One half of the hood over an engine's fan belt, on the tensioner's side. It stays on when the other half comes off for a belt change.

Datum: the crank axis at the engine's front face; x toward the tensioner, y up, z forward. Seen from the front, x runs to the left, so these axes are left-handed. The crank damper has radius 150, from z 15 to 50. The crank pulley has radius 95 and reaches z 104. The fan pulley, radius 105, turns about y 340; its hub runs on forward with radius 40, and carries a flange of radius 65 from z 172. The tensioner's wheel, radius 32, is at x 105, y 170. Above y 422 the cylinder head juts out by 40.

Two M8 threads are in the front face, at x 182, y −120 and 300. The other half meets yours at x 0 up to y 340, then along a line to x 125, y 490; its top flange lies at y 460 and begins at x 94. You have z to 138, where the cooling fan's guard stands, with a hole of radius 50 round the hub. You have x to 230, but only to 203 between y −105 and 250, where the coolant pump stands. The cooling fan draws its air through here. 150 a year.

The hood must stop fingers but not air, and one side of it has to stand by itself on two bolts. I fold it from 1.5 mm DC01, laser-cut and powder coated. The front face lies at z 128 and the side wall at x 158. A 40 mm lip turns outward at the wall's foot and takes the two M8 bolts.

Slots 8 mm wide need 20 mm to anything that turns. The front face is 24 mm from the pulleys, so it gets sixty slots, 58 mm long. The side wall is 21 mm from the tensioner's wheel, so its upper part is slotted too. Beside the damper only 8 mm is left, and there the wall stays closed.

A round cut of 136 mm diameter lets the fan hub's flange through. Round the hub itself it leaves a ring 28 mm wide, which only the cooling fan's guard covers, 10 mm further forward; the engine must not run without that guard. The sloping top flange is only 86 mm deep, so that it ends 2 mm before the cylinder head. The edge toward the other half stays 1 mm back from the parting line.

At the top corner the side wall's bend ends at y 410. If the wall ended there too, it would let a finger in: it would stand 9 mm from the sloping flange and 12 mm below the cylinder head, and both gaps, about 70 mm from the fan pulley, need 80 and 100 mm. So behind its bend the wall runs on to y 420. That leaves 3.3 mm to the flange and 2 mm to the head, and gaps up to 4 mm need only 2 mm. At the bends themselves a hole of 7 by 9 mm stays open, which needs 25 mm.

The sloping flange and its bend end 2 mm from the parting line, which is as far as the face carries the bend. If they stopped 6 mm short, as at the flange's other end, they would leave a slit of 10.4 mm to the other half's top flange. That slit is 48 mm from the fan pulley and would need 100 mm; the 6.7 mm that are left need 20 mm.

The part in CadQuery (millimetres):

```python
"""Tensioner guard.

Built on its front face: x and y are the brief's, but z is 0 on that face and runs back to the engine, so it is 128 less the brief's z.
In the notes below, up means along this z.
"""

import math
import cadquery as cq

SHEET = 1.5
BEND_R = 4
FAN_RISE = 340
FAN_D = 890
BELT_GUARD = [(-60, -165), (158, -165), (158, 416), (100, 460), (-100, 460), (-158, 416), (-380, 150), (-380, 40)]  # its outline, seen from the engine
BELT_GUARD_SEAM = [(0, -220), (0, FAN_RISE), (125, 490)]  # between its halves
BELT_GUARD_D, BELT_GUARD_LIP, BELT_GUARD_BOLT_OUT = 128, 40, 24
BELT_GUARD_FIXINGS = {1: (45, 465)}  # the side that has a lip, and how far along it the bolts stand
GUARD_SLOT = 8  # ISO 13857: what turns must lie at least 20 from such a slot
Z = cq.Vector(0, 0, 1)

BACK = BEND_R + SHEET  # from a bend's outside to where the flat begins
DIAG = math.sqrt(0.5)


def beside_guard(side, along, out=0):
    """A point by a side of the belt guard's outline; a negative distance counts from that side's far end."""
    a, b = cq.Vector(*BELT_GUARD[side]), cq.Vector(*BELT_GUARD[(side + 1) % len(BELT_GUARD)])
    way = (b - a).normalized()
    return (a if along > 0 else b) + way * along + way.cross(Z) * out


def section(side, inset, far=None):
    """A workplane across a side, x out of the guard and y up, and the length to extrude along that side. far: another inset at its far end."""
    a, b = beside_guard(side, inset), beside_guard(side, -(far or inset))
    return cq.Workplane(cq.Plane(b, (b - a).cross(Z), a - b)), (b - a).Length


def wall(side, inset, top, far):
    """A bend up from the sheet and its flat leg."""
    plane, length = section(side, inset, far)
    return (
        plane.moveTo(-BACK, 0)
        .threePointArc((-BACK + BACK * DIAG, BACK - BACK * DIAG), (0, BACK))
        .lineTo(0, top)
        .lineTo(-SHEET, top)
        .lineTo(-SHEET, BACK)
        .threePointArc((-BACK + BEND_R * DIAG, BACK - BEND_R * DIAG), (-BACK, SHEET))
        .close()
        .extrude(length)
    )


def lip(side, inset, width, top):
    """A bend outwards from the top of a wall and its flat leg."""
    plane, length = section(side, inset)
    root = top - BACK
    return (
        plane.moveTo(-SHEET, root)
        .threePointArc((BEND_R - BACK * DIAG, root + BACK * DIAG), (BEND_R, top))
        .lineTo(width, top)
        .lineTo(width, top - SHEET)
        .lineTo(BEND_R, top - SHEET)
        .threePointArc((BEND_R - BEND_R * DIAG, root + BEND_R * DIAG), (0, root))
        .close()
        .extrude(length)
    )


BELT_GUARD_HOLES = [beside_guard(side, along, BELT_GUARD_BOLT_OUT) for side, bolts in BELT_GUARD_FIXINGS.items() for along in bolts]
half = 1

deep, short, relief = BELT_GUARD_D, BELT_GUARD_D - 42, 6
SEAM_RELIEF = 2  # of the sloping flange, toward the other half
WALL_END = 420  # 2 below the cylinder head

# the face and its folded sides
part = cq.Workplane("XY").polyline(BELT_GUARD).close().offset2D(-BACK).extrude(SHEET)
for side, top, far in ((0, deep - 2, relief), (1, deep - BACK, relief), (2, short, SEAM_RELIEF)):
    part = part.union(wall(side, relief, top, far))
for side in BELT_GUARD_FIXINGS:
    part = part.union(lip(side, 25, BELT_GUARD_LIP, deep))

# past the top corner the side wall's flat runs on, clear of its bend, and keeps fingers out
end, root = beside_guard(1, -relief), BACK + SHEET
part = part.union(
    cq.Workplane("XY", origin=(end.x - SHEET, end.y, root))
    .box(SHEET, WALL_END - end.y, deep - BACK - root, centered=False)
)

# fan hub and bolts
part = part.cut(cq.Workplane("XY").center(0, FAN_RISE).circle(136 / 2).extrude(SHEET))
part = part.cut(
    cq.Workplane("XY", origin=(0, 0, deep - 7))
    .pushPoints([(p.x, p.y) for p in BELT_GUARD_HOLES])
    .circle(9 / 2)
    .extrude(14)
)

# beside the crank damper the wall is closed
part = part.cut(
    cq.Workplane("YZ", origin=(beside_guard(1, 422) + Z * (deep / 2)).toTuple())
    .rarray(66, 13, 4, 7)
    .rect(58, GUARD_SLOT)
    .extrude(2 * SHEET, both=True)
)

# the fan draws through its face
part = part.cut(
    cq.Workplane("XY", origin=(78, 60, 0))
    .rarray(13, 66, 10, 6)
    .rect(GUARD_SLOT, 58)
    .extrude(SHEET)
)

# only the half beyond the seam stays
seam = [(x + half, y) for x, y in BELT_GUARD_SEAM]
part = part.cut(
    cq.Workplane("XY")
    .polyline([*seam, (-FAN_D, seam[-1][1]), (-FAN_D, seam[0][1])])
    .close()
    .extrude(deep)
)

result = part
```
